- Carries the free front wheel of a crawler's track, and lets a technician tension the track from outside.
- Datum: the hull's outer face, on the wheel's nominal axis; z outward.
- Hull: blind seat, 11 mm bore, 7 deep, centred 1.5 mm below the axis.
- Side plate: z 39.5 to 44.5, with an 11 mm bore on the same centre as the hull's seat.
- Two ball bearings, 15 mm bore and 7 wide, start at z 4 and z 27.5. Sleeves between and after them fill the space to the plate.
- An M6 screw on the wheel's axis clamps a washer onto the plate. The washer turns the axle by a 2 mm pin, 5 mm below the screw.
- The wheel must move 1.5 mm forward or back.
- Load up to 400 N on the wheel's middle, z 20. Hosed down.
- 800 a year.

Both seats lie 1.5 mm off the wheel's axis, so the axle can be an eccentric. A quarter turn either way moves the wheel 1.5 mm, and no slot or sliding block is needed.

The middle is 15 mm across for the bearings. The 11 mm journals at both ends share one centre, 1.5 mm lower. The lathe cuts the middle on the bar's axis, then both journals in soft jaws bored off centre. I choose 303 stainless because it machines well and the part is hosed down.

A 22 mm collar bears on the hull, and a 19 mm shoulder sets the first bearing at z 4. The inner journal is 6.5 mm long, so it doesn't touch the seat's floor. The 15 mm part ends at z 39, 0.5 mm short of the plate, so the clamp acts through the sleeves.

At 400 N the middle bends with about 4.5 N m, or 14 MPa. The thinnest walls, about 1 mm, are beside the M6 thread and the pin's hole.

The part in build123d (millimetres):

```python
"""Idler axle. The collar bears on the hull at z = 0, and x is up. One journal turns in the hull's blind seat, the other in the side plate."""

from build123d import *

LEAD = 0.5  # lead-in chamfer of bores, spigots and shaft ends
RUN = 0.04  # comes off a shaft or spigot that slides into its bore
PITCH = {3: 0.5, 4: 0.7, 5: 0.8, 6: 1}  # ISO 261
WHEEL_BEARING = (15, 28, 7)
WHEEL_Y = 94
IDLER_LIP = 2
PLATE_Y = 131.5
PLATE_T = 5
END_TAP = 13
HULL_Y = 92
AXLE_END_Y = PLATE_Y + PLATE_T - 0.5
THROW = 1.5
JOURNAL_D = 11
JOURNAL_L = 6.5
AXLE_COLLAR_D = 22
AXLE_COLLAR_T = 1.5
SLEEVE_D = 19
DOG_AT = 5
DOG_D = 2
DOG_HOLE = 6


def half_section(*corners):
    """The sketch to revolve about z: corners (diameter, z), or (diameter, z, chamfer)."""
    points, spots = [], [Vector(c[0] / 2, c[1]) for c in corners]
    for k, (corner, spot) in enumerate(zip(corners, spots)):
        neighbours = (spots[k - 1], spots[(k + 1) % len(spots)])
        points += [spot + (other - spot).normalized() * corner[2] for other in neighbours] if len(corner) > 2 else [spot]
    return Plane.XZ * Face(Wire.make_polygon(points))


def drilled(d, depth):
    """A blind hole down -z, with the drill's point."""
    return Solid.revolve(half_section((0, 0), (d, 0), (d, -depth), (0, -depth - 0.3 * d)), 360, Axis.Z)


def tapped(d, depth, spare=3):
    """A blind thread down -z, and its core hole some spare pitches deeper."""
    core, deep = d - PITCH[d], depth + spare * PITCH[d]
    return Solid.revolve(half_section((0, 0), (d, 0), (d, -depth), (core, -depth), (core, -deep), (0, -deep - 0.3 * core)), 360, Axis.Z)


ring, shoulder, end = (y - HULL_Y for y in (WHEEL_Y + IDLER_LIP, PLATE_Y - LEAD, AXLE_END_Y))
seat, journal = WHEEL_BEARING[0], JOURNAL_D - RUN
with BuildPart() as axle:
    revolve(half_section((0, 0), (AXLE_COLLAR_D, 0), (AXLE_COLLAR_D, AXLE_COLLAR_T), (SLEEVE_D, AXLE_COLLAR_T), (SLEEVE_D, ring), (seat, ring), (seat, shoulder, 0.3), (0, shoulder)))
    with Locations((-THROW, 0)):
        add(Solid.revolve(half_section((0, -JOURNAL_L), (journal, -JOURNAL_L, LEAD), (journal, end, 0.3), (0, end)), 360, Axis.Z))
    with Locations((0, 0, end)):
        add(tapped(6, END_TAP), mode=Mode.SUBTRACT)
    with Locations((-DOG_AT, 0, end)):
        add(drilled(DOG_D, DOG_HOLE), mode=Mode.SUBTRACT)

result = axle.part
```
